- A small roof over the emergency stop button on the back of an outdoor robot. It turns aside the rain that runs down the panel.
- It is fixed to a flat, upright panel of 1.5 mm steel sheet, which is powder coated afterwards.
- The button's axis is the datum. Its collar is 36 across, and its mushroom head is 30 across and stands 22 out from the panel.
- A palm must hit the button freely from behind and from above at a slant, so the visor must stay well short of the mushroom's face.
- The visor's underside is 25 above the axis.
- Passers-by brush against it: no sharp corners.
- 100 a year.

Nothing loads this piece except a passing sleeve, so a flat strip of the panel's own 1.5 mm DC01 is enough. It is laser-cut, tumbled to take off the sharp edges, and welded on by its long straight edge before the coat. Using the same sheet as the panel makes the thin weld easy.

It is 44 wide, which covers the 36 collar with 4 to spare on each side. It stands out 12, about half of the mushroom's 22, so water drips off in front of the panel while the palm still meets the button first. With the underside 25 above the axis, 10 mm stay free over the mushroom.

The two outer corners have a radius of 5, because they are what a hand or a coat would catch on.

The part in OpenSCAD (millimetres):

```openscad
// Stop visor. The origin is the middle of the welded edge, on the underside: on the panel's outer face, 25 above the button's axis. z is up, and -y points away from the panel.

$fn = 96;

SKIN = 1.5;
STOP_VISOR = [44, 12];
CORNER_R = 5;

w = STOP_VISOR[0];
deep = STOP_VISOR[1];

module outline() {
    hull() {
        // welded edge, with square corners
        translate([-w / 2, -(deep - CORNER_R)])
            square([w, deep - CORNER_R]);

        // free edge, with rounded corners
        for (side = [-1, 1])
            translate([side * (w / 2 - CORNER_R), -deep + CORNER_R])
                circle(r = CORNER_R);
    }
}

linear_extrude(height = SKIN)
    outline();
```
